In a small loom's warp clamp, a raised nose on the loose jaw pinches yarn against the fixed jaw.

- The loose jaw is 152 mm long. Its front face has a full-length seat of 6 mm radius, 4 mm deep, for this piece.
- The fixed jaw opposite has a groove of 10 mm radius, 2 mm deep.
- Two M5 bolts, 133 mm apart, cross the seat exactly on its axis. The loose jaw has 6.5 mm holes for them.
- During assembly this piece may end up 2 mm off centre lengthwise, or rolled by 5°. It must still clear the bolts and stay within the jaw's ends.
- Yarn covers at most the middle 100 mm. Total squeeze is 1,000 N.

Make 3,000 a year, with as little fitting work as possible.

The seat fits a stock 12 mm maple dowel, which then stands 8 mm proud of the jaw. It is cut to 148 mm, so at 2 mm off centre it still ends flush with the jaw.

The bolts run straight through its axis. Drilled holes would have to line up with the jaw's holes, and a 6.5 mm hole leaves only 0.75 mm each way. Each end is therefore forked: a slot 6.5 mm wide and 13 mm deep, open outward. Its floor lies 3 mm from the bolt, which covers the 2 mm error. Rolled by 5°, the slot loses 12 × tan 5° = 1.05 mm of its 1.5 mm clearance.

The forks start 61 mm from the centre, so the yarn meets only full dowel. Glue holds the rib in its seat.

The part in OpenSCAD (millimetres):

```openscad
// Grip rib.

$fn = 96;

RIB_D = 12;
RIB_L = 148;
RIB_FORK = 13;  // the rib's ends are forked round the bolts, so that no second hole has to line up with the loose jaw's
BOLT_HOLE = 6.5;  // the forks are as wide as the loose jaw's holes, which let it cock, so that one nut at a time can be turned

module slot(length, d) {
    hull()
        for (side = [-1, 1])
            translate([side * (length - d) / 2, 0])
                circle(d = d);
}

module forks() {
    rotate([90, 0, 0])
        linear_extrude(height = 2 * RIB_D, center = true)
            for (x = [-RIB_L / 2, RIB_L / 2])
                translate([x, 0])
                    slot(2 * RIB_FORK, BOLT_HOLE);
}

module rib() {
    difference() {
        rotate([0, 90, 0])
            cylinder(d = RIB_D, h = RIB_L, center = true);
        forks();
    }
}

rib();
```
